We need the cap that a child presses to switch a classroom robot on and off. Measure from the tip of the switch's plunger, switch out, positive toward the finger.

The plunger is round, 2.5 mm thick, and travels 1.5 mm. The switch's body begins 5.3 mm behind the tip. The housing's wall lies 0.5 to 2.9 mm in front of the tip and has a round hole of 8.9 mm. The cap goes on last, from outside, by hand. After that it must stay on when a fingernail picks at it, and must not rub in the hole. It is dry indoors, with sticky fingers. 5,000 a year.

The cap has to grip a thin plunger and still clear a hole it can't be centred in beforehand. It is 8.5 mm across, which leaves 0.2 mm all round, and is moulded in ABS.

It reaches from 2 mm behind the tip to 3.7 mm in front, so it stands 0.8 mm proud of the wall. Pressed fully, its skirt ends 3.5 mm behind the tip's rest position, 1.8 mm short of the switch.

Inside, a post of 4.4 mm has a hole of 2.47 mm, 2 mm deep. Three crush ribs, 0.1 mm high, take up the scatter of the press fit. The hole then narrows to 1.6 mm, and that shoulder stops the plunger.

Skirt and post are separate walls of about 1 mm, with 1.5 mm left under the finger. Above the plunger, though, the post's wall is (4.4 - 1.6) / 2 = 1.4 mm, nearly as thick as the face it joins, where some 0.9 mm would be safe. A faint sink can therefore show in the middle of the face. It mars only the look, and a wider hole there would take away the plunger's shoulder, so the post stays as it is. The outer edge is rounded by 0.8 mm.

The part in OpenSCAD (millimetres):

```openscad
// Power button.

$fn = 96;
eps = 0.01;

DRAFT = 0.6;
PIN_PRESS = 0.03;
CRUSH = 0.1;
CRUSH_D = 0.8;
POWER_D = 8.5;
POWER_GRIP = 2;
POWER_TOP = 3.7;
POWER_ROUND = 0.8;

function polar(radius, angle) = radius * [cos(angle), sin(angle)];

function lean(height, angle = DRAFT) = abs(height) * tan(angle);

// Round boss, of diameter d at z0; with an angle it narrows toward z1.
module peg(d, z0, z1, angle = 0) {
    r0 = d / 2;
    r1 = r0 - lean(z1 - z0, angle);
    translate([0, 0, min(z0, z1)])
        cylinder(h = abs(z1 - z0), r1 = z1 > z0 ? r0 : r1, r2 = z1 > z0 ? r1 : r0);
}

// Cutter that opens downward at z0.
module bore(d, z0, z1, angle = 0) {
    peg(d + 2 * lean(eps, angle), z0 - eps, z1, angle);
}

// Ribs on a plug of diameter d, or with side -1 in a socket, that take up the scatter of a press fit.
module crush_ribs(d, z0, z1, count, side = 1) {
    radius = d / 2 + side * (CRUSH - CRUSH_D / 2);
    for (k = [0 : count - 1])
        translate(polar(radius, (k + 0.5) * 360 / count))
            peg(CRUSH_D, z0, z1);
}

// Drafted cap with a rounded top edge.
module cap() {
    z = POWER_TOP - POWER_ROUND;
    r = POWER_D / 2 - lean(z + POWER_GRIP) - POWER_ROUND / cos(DRAFT);
    steps = 24;
    rotate_extrude()
        polygon(concat(
            [[0, -POWER_GRIP], [POWER_D / 2, -POWER_GRIP]],
            [for (i = [0 : steps])
                [r, z] + polar(POWER_ROUND, DRAFT + (90 - DRAFT) * i / steps)],
            [[0, POWER_TOP]]
        ));
}

// z = 0 is the tip of the switch's plunger.
module power_button() {
    difference() {
        union() {
            difference() {
                cap();
                bore(POWER_D - 2, -POWER_GRIP, 2.2, DRAFT);
            }
            peg(4.4, 2.3, -POWER_GRIP, DRAFT);
        }
        difference() {
            bore(2.5 - PIN_PRESS, -POWER_GRIP, 0);
            crush_ribs(2.5, 0.4 - POWER_GRIP, eps, 3, -1);
        }
        bore(1.6, 0, 2.2);
    }
}

power_button();
```
